House the worm gear that moves a patient's elbow with up to 24 N m. Positions run from the point where the output axis (x) crosses the head's middle plane: the 66.5 mm wheel, 14 mm wide, is centred at x 34; its outer bearing, 32 × 9 mm, sits at x 45 to 54 and takes about 160 N outward; the worm lies along y at x 34, 40 mm below, in two 26 × 8 mm bearings starting 22 mm either side of the wheel's axis. A 28 × 8 mm ring load cell with a side lead, held by a cap on two M4 screws at x 15 and 53, closes one end of the worm and an M27 × 1 plug with springs the other, loading the cell with up to 1,876 N through sliding bearings. A lid closes the case at x 10 and carries the output shaft's other bearing; its 67.96 mm spigot enters the case by 3 mm, four M4 screws hold it at y ±21, z 36 and y ±31, z -30, and a 3 mm dowel clocks it at y 31, z -40. The floor lies 61.4 mm below the output axis with M5 screws at x 17 and 51, y ±16, and grease must stay inside; 500 a year.

Two crossed axes must stay 40 mm apart and square, so both are bored in one solid block. At 500 a year I mill it from 6061-T6 and save a casting pattern; aluminium also keeps the head light.

From the lid's side, a 68 mm pocket gives the wheel 0.75 mm of clearance all round. The bearing seat follows in the same set-up, so it is true to the pocket, which centres the lid and the shaft's other bearing. It ends in a 25 mm passage, and the shoulder there stops the output shaft outward.

The worm bore runs straight through at 26.02 mm. This lets the bearings slide, so the thrust reaches the load cell and is not held by the case. One end has a recess for the cell and a 4 mm slot for its lead; the other has the M27 × 1 thread. The bore breaks into the pocket, where the gears mesh.

Outside, the block is 47 × 76 mm, which leaves 4 mm of wall beside the pocket and 8 mm under the worm bore.

The part in CadQuery (millimetres):

```python
"""Gear case."""

from math import radians, tan
import cadquery as cq

PITCH = {4: 0.7, 5: 0.8}  # ISO metric coarse
PIN_PRESS = 0.02  # holes for dowels and for a pressed bearing ring are this much under size
SIDES = (-1, 1)


def core(size):
    """Tap drill."""
    return round(size - PITCH[size] + 1e-6, 1)


def bore(places, d, depth, thread=0, sink=0, flat=False):
    """Cutters for holes with their threads, countersinks and drill points, along the normal of the workplane."""
    end = core(d) if thread else d
    mouth = [(sink / 2, 0), (d / 2, (sink - d) / 2)] if sink else [(d / 2, 0)]
    step = [(d / 2, thread), (end / 2, thread)] if thread else []
    tip = 0 if flat else end / 2 / tan(radians(59))
    section = [(0, 0), *mouth, *step, (end / 2, depth), (0, depth + tip)]
    cutter = cq.Workplane("XZ").polyline(section).close().revolve(360, (0, 0), (0, 1)).val()
    return places.eachpoint(lambda loc: cutter.moved(loc), True)


def tapped(places, size, thread):
    """Tapped holes, drilled two pitches past their thread."""
    return bore(places, size, thread + 2 * PITCH[size], thread)


ELBOW_Z = 40
CHASSIS_Z = -26.2
CHASSIS_T = 4.76
FLOOR = CHASSIS_Z + CHASSIS_T
WORM_X = 34
OUTPUT_BEARING, WORM_BEARING = (15, 32, 9), (10, 26, 8)  # 6002-2RS and 7000 B-2RS: bore, outside, width
CASE_X, CASE_FACE, CASE_HALF, CASE_TOP = 10, 57, 38, 42
POCKET_D, POCKET_END = 68, 44
NEAR_BEARING_X = 45
LID_SCREWS, LID_DOWEL = [(s * y, z) for y, z in ((21, 36), (31, -30)) for s in SIDES], (31, -40)
THRUST_SCREW = 19
CELL_D = 28
CELL_T = 8
CELL_RIM = 0.5
PLUG_D = 27
PLUG_THREAD = 6.5
BEARING_SLIDE = 0.02
CELL_SLOT = (4, 6, 25)  # width, depth and top of the way for the load cell's lead

CASE_BOTTOM, WORM_Z = FLOOR - ELBOW_Z, -ELBOW_Z

lid_side = cq.Workplane("YZ", origin=(CASE_X, 0, 0))
pocket_end = cq.Workplane("YZ", origin=(POCKET_END, 0, 0))
cell_side = cq.Workplane("ZX", origin=(WORM_X, -CASE_HALF, WORM_Z))
plug_side = cq.Workplane("XZ", origin=(WORM_X, CASE_HALF, WORM_Z))
underside = cq.Workplane("XY", origin=(WORM_X, 0, CASE_BOTTOM))

# Seen along the elbow axis, about it.
case = (
    cq.Workplane("YZ", origin=(CASE_X, 0, 0))
    .polyline([(-CASE_HALF, CASE_BOTTOM), (CASE_HALF, CASE_BOTTOM), (CASE_HALF, 18),
               (26, CASE_TOP), (-26, CASE_TOP), (-CASE_HALF, 18)])
    .close()
    .extrude(CASE_FACE - CASE_X)
    .edges("|X").edges(">>Z[-2]").fillet(10)
    .edges("|X and >Z").fillet(6)
)

case = (
    case
    .cut(bore(lid_side, POCKET_D, POCKET_END - CASE_X, sink=POCKET_D + 1, flat=True))
    .cut(bore(pocket_end, OUTPUT_BEARING[1] - PIN_PRESS, NEAR_BEARING_X + OUTPUT_BEARING[2] - POCKET_END,
              sink=OUTPUT_BEARING[1] + 1, flat=True))
    .cut(bore(pocket_end, 25, CASE_FACE - POCKET_END + 1, flat=True))
    .cut(bore(cell_side, CELL_D + 0.1, CELL_T - CELL_RIM + 0.2, sink=CELL_D + 1, flat=True))
    .cut(bore(cell_side, WORM_BEARING[1] + BEARING_SLIDE, 2 * CASE_HALF + 1, flat=True))
    .cut(bore(plug_side, PLUG_D, PLUG_THREAD, sink=PLUG_D + 0.4, flat=True))
)

case = (
    case
    .cut(tapped(lid_side.pushPoints(LID_SCREWS), 4, 10))
    .cut(bore(lid_side.pushPoints([LID_DOWEL]), 3 - PIN_PRESS, 6))
    .cut(tapped(underside.rarray(2 * 17, 2 * 16, 2, 2), 5, 10.5))
    .cut(tapped(cell_side.pushPoints([(0, s * THRUST_SCREW) for s in SIDES]), 4, 9))
)

width, depth, top = CELL_SLOT
result = case.cut(cell_side.center(top / 2, 0).slot2D(top, width).extrude(depth))
```
